A parachute is held in an upright tube by a hinged lid, with a 100 N spring pushing up under it. A servo's horn holds the lid's free side.

Origin at the centre of the tube's top, x toward the hinge.
- Tube: 76 mm outside, 72 mm bore; its rim stands to z = 2 mm, but is cut away down to z = 0 between the safety pin's eyes, over y = ±6.5 mm. Between the hinge lugs, above the pin, the rim reaches out to x = 40.5 mm.
- Hinge: 3 mm pin along y at x = 44.5, z = −13 mm, between lugs 12.6 mm apart. The lid swings 120 degrees.
- Latch: 53 N down on a 20 × 12 × 2 mm sliding pad whose outer end is at x = −42 mm. The horn's underside is at z = 9 mm. Two 2 mm screws hold the pad at x = −31 and −26.
- Servo body: begins at x = −43.5 mm.
- Ground safety: a 3 mm pin along y at x = −39.25, z = 3.75 mm, in 6.5 mm round eyes from y = ±6.5 outward.
- Three 10 × 1.2 mm webbing straps leave under the lid at 35, 105 and 250 degrees.
- 24 a year, outdoors.

The lid is a beam: 100 N in the middle, hinge and latch at its ends, so about 2.1 N m at the centre. A flat 2 mm disc would bow. A rib 12 mm wide and 7 mm deep under it makes a 9 mm section there, and the stress is about 13 MPa, which PA12 carries. Beyond the middle a 7 mm high arm on top takes over and turns down to the hinge.

Sintering builds disc, rib, arm and latch tab in one piece, without tooling for 24 a year.

The disc lies 0.5 mm above the rim, so the latch can close without jamming. The tab's top is at z = 7 mm, which leaves the pad's 2 mm under the horn.

A nose below the tab fits between the pin's eyes. Its hole is 3.4 mm high and 0.5 mm longer along x, because the loaded lid bows and shifts. Three roofed channels, 11 mm wide, let the straps out without being pinched.

The part in CadQuery (millimetres):

```python
"""Canister lid. z = 0 on the tube's top. Its arm reaches down to the hinge; the latch lies on its tab, and the safety pin passes through the nose under it."""

import cadquery as cq

LEAD_IN = 0.5  # chamfer on bores and shaft ends
CAN_D = 76
CAN_WALL = 2
CAN_TURN = 20  # taken off EYE_ANGLES, which count from another axis, to give the straps' angles from the hinge
EYE_ANGLES = (55, 125, 270)
WEBBING_W = 10
WEBBING_T = 1.2
RIM_T = 2
LID_T = 2
LID_TAB = 42
TAB_RISE = 2.5
LID_PLAY = 0.5  # the latched lid stands so far off the rim
LID_Z = RIM_T + LID_PLAY
GLIDE = (20, 12, 2)
GLIDE_SCREWS = (-31, -26)
LID_RIB = (12, 7)
HINGE_X = 44.5
HINGE_Z = -13
HINGE_PIN = 3
LID_ARM_W = 12
LID_ARM_T = 7
LOCK_AT = (-39.25, 3.75)
LOCK_PIN = (3, 30)
HASP_D, HASP_TIP, HASP_BEVEL, HASP_SLOT = 6.5, -43, 2, 0.5  # the pin's two eyes on the rim; the lid's nose between them is slotted, for the lid bows under the spring
SADDLE_T = 2.5
SADDLE_HALF = 14
SERVO_PILOT = 1.6
TAB_TOP = LID_Z + LID_T + TAB_RISE


def prism(points, width):
    """A polygon in x and z, extruded to a width centred on y = 0."""
    return cq.Workplane("XZ").polyline(points).close().extrude(width / 2, both=True)


top, back, front, reach = LID_Z + LID_T, HINGE_X + 4, CAN_D / 2 + SADDLE_T + 0.5, CAN_D / 2 - CAN_WALL - 2
(lock_x, lock_z), heel = LOCK_AT, 2 - reach
nose = [(HASP_TIP, TAB_TOP), (HASP_TIP, LID_PLAY + HASP_BEVEL), (HASP_TIP + HASP_BEVEL, LID_PLAY), (heel, LID_PLAY), (heel, TAB_TOP)]
rib = [(-reach, LID_Z), (2 - reach, LID_Z - LID_RIB[1]), (reach - 13, LID_Z - LID_RIB[1]), (reach - 5, LID_Z)]
arm = [(2, top), (front, top), (front, HINGE_Z), (back - 0.5, HINGE_Z), (back, HINGE_Z + 1),
       (back, top + LID_ARM_T), (6, top + LID_ARM_T)]

lid = cq.Workplane("XY", origin=(0, 0, LID_Z)).circle(CAN_D / 2).extrude(LID_T)

# roofed ways for the bridle's legs
roof = cq.Workplane("XY", origin=(CAN_D / 2 - 6, 0, LID_Z)).box(
    11, WEBBING_W + 4, LID_T + 1, centered=(True, True, False)
)
way = cq.Workplane("XY", origin=(CAN_D / 2 - 4.5, 0, LID_Z)).box(
    11, WEBBING_W + 1, WEBBING_T + 0.3, centered=(True, True, False)
)
for angle in EYE_ANGLES:
    turn = ((0, 0, 0), (0, 0, 1), angle - CAN_TURN)
    lid = lid.union(roof.rotate(*turn)).cut(way.rotate(*turn))

# clears the rim's eyes
lid = lid.cut(
    cq.Workplane("XY", origin=(-CAN_D, 0, LID_Z)).box(
        lock_x + HASP_D / 2 + LID_PLAY + CAN_D, 2 * SADDLE_HALF, LID_T, centered=(False, True, False)
    )
)

tab = (
    cq.Workplane("XY", origin=(GLIDE[0] / 2 - LID_TAB, 0, LID_Z))
    .rect(GLIDE[0], GLIDE[1])
    .extrude(TAB_TOP - LID_Z)
    .edges("|Z")
    .fillet(3)
)
lid = (
    lid.union(tab)
    .union(prism(nose, GLIDE[1]))
    .union(prism(rib, LID_RIB[0]))
    .union(prism(arm, LID_ARM_W))
)

hinge = cq.Workplane("XZ", origin=(HINGE_X, 0, HINGE_Z))
lid = lid.union(hinge.circle(HINGE_X - front).extrude(LID_ARM_W / 2, both=True))
lid = lid.cut(hinge.circle((HINGE_PIN + 0.4) / 2).extrude(LID_ARM_W, both=True))

slot_h = LOCK_PIN[0] + 0.4
slot_x = lock_x - HASP_SLOT / 2
lid = lid.cut(
    cq.Workplane("XZ", origin=(slot_x, 0, lock_z))
    .slot2D(HASP_SLOT + slot_h, slot_h)
    .extrude(GLIDE[1], both=True)
)
lid = (
    lid.edges(
        cq.selectors.BoxSelector(
            (slot_x - 2.2, -GLIDE[1], lock_z - 2), (slot_x + 2.2, GLIDE[1], lock_z + 2), boundingbox=True
        )
    )
    .edges("not |Y")
    .chamfer(LEAD_IN)
)

lid = lid.cut(
    cq.Workplane("XY", origin=(0, 0, TAB_TOP))
    .pushPoints([(x, 0) for x in GLIDE_SCREWS])
    .circle(SERVO_PILOT / 2)
    .extrude(-8)
)

result = lid
```
